Background: a robot's drive wheel comes off sideways through an arch in its painted plastic shell. This part closes the arch on the robot's right. Datum: on the floor, in the middle plane; x to the robot's left, y to the rear, z up.

- Shell: 3 mm thick, its curved outside supplied as surface data. The cover continues that surface.
- Arch: front edge y = 12, top edge z = 220, corner radius 4, open to the rear, where a hatch begins at y = 185. The skirt ends at z = 125.
- The shell has two 4 mm holes at (-261.9, 40, 230) and (-257, 156, 230), square to its surface.
- Wheel: 200 mm across, centred at y = 120, z = 100, tyre's outer face at x = -250; round the axle, hub and screw stand out to x = -267.
- Off and on with a screwdriver, from outside.
- Indoors, knocked by shoes; 20 a year.

The outside has to run on from a doubly curved shell, and only 20 are needed, so it is sintered in PA12, then filled and painted. No tool has to copy the surface.

The visible skin is 3 mm thick and flush, with a 1 mm gap to the arch and to the hatch. Along the top it steps inward by the shell's thickness and runs on as a lap, 20 mm above the arch's edge, behind the shell. The step between skin and lap is 6 mm thick, so the lap doesn't hang on a thin corner.

Two 9 mm bosses on the lap, with 2.8 mm pilots, take tapping screws through the shell's holes. They sit at z = 230, well over the tyre's top at 200. To remove the cover, take out both screws, lower it until the lap is clear, and draw it off sideways.

The model, in build123d:

```python
"""Right wheel cover."""

import functools
import math
from bisect import bisect
from itertools import accumulate
from build123d import *

SKIRT_Z, DECK_Z = 125, 380
SHELL_WALL = 3
BASE = [(113, -288, 288, -588, 248, 4.8, 10, -250, 30, 4), (190, -278, 278, -583, 237, 6.4, 10, -250, 52, 8), (235, -271, 271, -574, 231, 7.5, 10, -245, 58, 10),
        (270, -266, 266, -552, 226, 8, 10, -240, 54, 13), (318, -258, 258, -480, 219, 8, 10, -220, 40, 16), (352, -248, 248, -416, 213, 7.5, 9, -200, 24, 18),
        (371, -233, 233, -372, 202, 7, 8, -180, 14, 19), (378.5, -213, 213, -338, 186, 7, 8, -160, 10, 18), (DECK_Z, -192, 192, -305, 166, 7, 8, -140, 8, 16)]
TAPPING = {2.2: (2.6, 1.7, 4.2, 1.8), 2.9: (3.3, 2.3, 5.5, 2.4), 3.5: (4, 2.8, 6.6, 2.9), 4.2: (4.7, 3.3, 8, 3.5)}
WHEEL_D = 200
WHEEL_ARCH, ARCH_CORNER, ARCH_LAP, ARCH_BOSS = (12, 220), 4, 20, (9, 11)  # the arch's front and top; it is open toward the hatch
ARCH_SCREWS, ARCH_LEAN = [(40, 261.9, 0.5), (156, 257, 7)], 12  # y, outside of the shell, turn of the wall
HATCH_SEAM = 184
HATCH_GAP = 1
SUB, CUT = Mode.SUBTRACT, Mode.INTERSECT
LOW = (Align.CENTER, Align.CENTER, Align.MIN)
SIDES = (1, -1)


def sin(a):
    return math.sin(math.radians(a))


def cos(a):
    return math.cos(math.radians(a))


def point(axis, level, u, v):
    return {"Z": Vector(u, v, level), "Y": Vector(u, level, v), "X": Vector(level, u, v)}[axis]


def eased(rows, count):
    """Rows at even steps, on curves that pass through the given ones and never overshoot them."""
    steps = [math.hypot(b[0] - a[0], max(abs(v - u) for u, v in zip(a[1:5], b[1:5]))) for a, b in zip(rows, rows[1:])]
    rates = [[(v - u) / h for u, v in zip(a, b)] for a, b, h in zip(rows, rows[1:], steps)]
    slopes = [rates[0], *([2 * p * q / (p + q) if p * q > 0 else 0 for p, q in zip(a, b)] for a, b in zip(rates, rates[1:])), rates[-1]]
    out = []
    for i in range(count):
        s, k = i * sum(steps) / (count - 1), 0
        while k < len(steps) - 1 and s > steps[k]:
            s, k = s - steps[k], k + 1
        t, h = s / steps[k], steps[k]
        out.append([(1 + 2 * t) * (1 - t) ** 2 * a + t * (1 - t) ** 2 * h * p + t * t * (3 - 2 * t) * b + t * t * (t - 1) * h * q
                    for a, b, p, q in zip(rows[k], rows[k + 1], slopes[k], slopes[k + 1])])
    return out


def oval(row, count):
    """Points at even steps round one full-bodied section, from the middle of its first side."""
    _, u0, u1, v0, v1, n0, n1, mid, taper, waist = row
    fine = []
    for k in range(721):
        a = k / 4 - 90
        n, reach = (n0, mid - v0) if a < 0 else (n1, v1 - mid)
        r = (abs(cos(a)) ** n + abs(sin(a)) ** n) ** (-1 / n)
        t = min(max(r * sin(a) / 0.6, 0), 1)
        less = taper * (r * sin(a)) ** 2 if a < 0 else waist * t * t * (3 - 2 * t)
        fine.append((((u1 - u0) / 2 - less) * r * cos(a), mid + reach * r * sin(a)))
    run = [0, *accumulate(math.dist(a, b) for a, b in zip(fine, fine[1:]))]
    half = [fine[0]]
    for k in range(1, count // 2):
        s = run[-1] * k / (count // 2)
        i = bisect(run, s) - 1
        half.append(tuple(a + (b - a) * (s - run[i]) / (run[i + 1] - run[i]) for a, b in zip(fine[i], fine[i + 1])))
    return [((u0 + u1) / 2 + u, v) for u, v in [*half, fine[-1], *((-u, v) for u, v in half[:0:-1])]]


def skin(rows, axis, wall=0, shut=False, count=32, steps=14, seam=0):
    """A smooth solid through rows. With wall, the room inside it; shut: the last row is a closed, flat end."""
    rows, way = eased(rows, steps), point(axis, 1, 0, 0)
    rings = [[point(axis, r[0], *p) for p in oval(r, count)] for r in rows]
    if wall:
        inner = []
        for i, ring in enumerate(rings):
            centre, moved = sum(ring, Vector()) / count, []
            for k, p in enumerate(ring):
                normal = (ring[(k + 1) % count] - ring[k - 1]).cross(rings[min(i + 1, steps - 1)][k] - rings[max(i - 1, 0)][k]).normalized()
                flat = normal - way * normal.dot(way)
                if flat.dot(p - centre) < 0:
                    normal, flat = -normal, -flat
                if shut and i == steps - 1:
                    moved.append(p - way * wall - flat * wall)
                else:
                    moved.append(p - (flat / flat.dot(flat) if i in (0, steps - 1) else normal) * wall)
            inner.append(moved)
        rings = inner
    return Solid.make_loft([Wire([Edge.make_spline(r[seam:] + r[:seam], periodic=True, parameters=list(range(count + 1)))]) for r in rings])


def rod(start, way, d, length, mode=Mode.ADD):
    """Adds a round boss to the piece that is being built."""
    with Locations(Plane(origin=start, z_dir=way)):
        Cylinder(d / 2, length, align=LOW, mode=mode)


def bore(start, way, d, length):
    """Cuts a round hole."""
    rod(start, way, d, length, SUB)


def block(x, y, z, mode=Mode.ADD):
    """Adds or cuts a block between pairs of limits."""
    with Locations((min(x), min(y), min(z))):
        Box(abs(x[1] - x[0]), abs(y[1] - y[0]), abs(z[1] - z[0]), align=Align.MIN, mode=mode)


def facing(at, out):
    """The place of a screw or unit whose own z points the way out."""
    return Location(Plane(origin=at, z_dir=out))


def spot(place, x=0, y=0, z=0):
    return (place * Location((x, y, z))).position


ARCH_SCREWS_AT = [facing((side * x, y, WHEEL_ARCH[1] + ARCH_LAP / 2), (side * cos(turn) * cos(ARCH_LEAN), sin(turn) * cos(ARCH_LEAN), sin(ARCH_LEAN))) for side in SIDES for y, x, turn in ARCH_SCREWS]


@functools.cache
def base_body(wall=0):
    return skin(BASE, "Z", wall, shut=True, count=64, steps=20, seam=32)


def wheel_arch(gap=0):
    """The arch, seen from the side; it runs on past skirt and seam."""
    with BuildSketch(Plane.YZ) as s, Locations((WHEEL_ARCH[0] + gap, WHEEL_ARCH[1] - gap)):
        RectangleRounded(WHEEL_D, WHEEL_D, ARCH_CORNER, align=(Align.MIN, Align.MAX))
    return s.sketch


@functools.cache
def make_left_wheel_cover():
    """Lies flush in its arch; its lap is screwed to the inside of the shell."""
    front, top = WHEEL_ARCH
    with BuildPart() as rebate:
        block((0, 400), (0, HATCH_SEAM + 10), (SKIRT_Z, top + 2 * ARCH_LAP))
        extrude(wheel_arch(HATCH_GAP), 400, mode=SUB)
        add(base_body(SHELL_WALL), mode=SUB)
    with BuildPart() as hollow:
        add(base_body(SHELL_WALL))
        block((0, 400), (0, 400), (0, top - ARCH_LAP / 2), CUT)
    with BuildPart() as p:
        add(base_body())
        block((0, 400), (front + HATCH_GAP, HATCH_SEAM), (SKIRT_Z, top + ARCH_LAP), CUT)
        for room in (base_body(2 * SHELL_WALL), rebate.part, hollow.part):
            add(room, mode=SUB)
        for place in ARCH_SCREWS_AT[:2]:
            inward = -place.z_axis.direction
            rod(spot(place, z=-SHELL_WALL - 1), inward, *ARCH_BOSS)
            bore(place.position, inward, TAPPING[3.5][1], SHELL_WALL + 1 + ARCH_BOSS[1])
    return p.part


part = make_left_wheel_cover()

with BuildPart() as p:
    add(part)
    mirror(about=Plane.YZ, mode=Mode.REPLACE)

result = p.part
```
